Pressed by a finger with at most 30 N, this button opens the water drain of a compressed air filter under pressure by raising a valve stem at least 0.8 mm against 11.3 N. Along the button's axis, from the stem's centreline as zero, the housing has an 11.4 mm bore closed at −8 mm, with ribs leaving 5.95 mm clear up to −2.5; a fixed gland begins at +5.1 with a 9.6 mm mouth, beyond which lie a lip seal for a 7 mm shaft and then a 7.15 mm hole, and the housing ends at +9.5. The stem's 2 mm end, domed to 2 mm radius, waits 3.4 mm above the axis, a return spring 3.2 mm across stands on the bore's closed end and needs 17.5 mm at rest, and nothing keeps the button from turning; 30,000 a year, in dirty water.

Because the button may turn, its ramp is a full cone. It rises at 25° from a 5.8 mm waist, and at rest the cone clears the stem by 0.3 mm. A stroke of 2.7 mm then lifts the stem 2.7 × tan 25° − 0.3 = 0.96 mm.

The tail ends at −5.3 mm, so it meets the bore's end after exactly that stroke. A 10.8 mm collar stops on the gland on the way back. The 7 mm shank runs through the seal and stands 2.7 mm proud of the housing, so a full press brings it flush.

A 3.6 mm hole takes the spring, from the tail up to +9.5 mm. It also cores out what would be a thick moulding.

Acetal slides well when wet. The mould opens along the axis and parts at the collar, so no seam runs under the lip seal. The gate sits on a flat 0.5 mm deep in the collar, clear of the bore.

The part in build123d (millimetres):

```python
"""Button. Along Z, from the foot of its ramp; the cone lifts the poppet whichever way the button is turned."""

from math import radians, tan
from build123d import *

GATE_SINK = 0.5  # a gated face stands back so far, as room for the gate's vestige
DRAFT = 0.6
BORE_END = -8
GLAND_X = 5.1
BUTTON_D, BUTTON_TIP, STROKE = 7, 12.2, 2.7
WAIST_D, RAMP_ANGLE, BUTTON_COLLAR_D, BUTTON_COLLAR_T = 5.8, 25, 10.8, 1.1
SPRING_HOLE, SPRING_HOLE_END = 3.6, 9.5


def lean(length, angle=DRAFT):
    return length * tan(radians(angle))


def half_section(*corners):
    """An outline to revolve about Z; a corner is (r, z) or (r, z, fillet radius)."""
    with BuildSketch(Plane.XZ) as outline:
        Polygon(*[corner[:2] for corner in corners], align=None)
        for r, z, radius in (corner for corner in corners if len(corner) == 3):
            fillet(outline.vertices().sort_by_distance((r, z, 0))[0], radius)
    return outline.sketch


COLLAR_X = GLAND_X - BUTTON_COLLAR_T

waist_r, collar_r, shank_r, tail = WAIST_D / 2, BUTTON_COLLAR_D / 2, BUTTON_D / 2, BORE_END + STROKE
with BuildPart() as button:
    revolve(half_section(
        (SPRING_HOLE / 2 + lean(SPRING_HOLE_END - tail), tail), (waist_r + lean(tail), tail), (waist_r, 0),
        (waist_r + lean(COLLAR_X, RAMP_ANGLE), COLLAR_X), (collar_r, COLLAR_X), (collar_r, GLAND_X), (shank_r, GLAND_X, 0.3),
        (shank_r - lean(BUTTON_TIP - GLAND_X), BUTTON_TIP - 0.3, 1), (0, BUTTON_TIP),
        (0, SPRING_HOLE_END), (SPRING_HOLE / 2, SPRING_HOLE_END)))
    # a flat on the collar for the gate
    split(bisect_by=Plane.YZ.offset(collar_r - GATE_SINK), keep=Keep.BOTTOM)

result = button.part
```
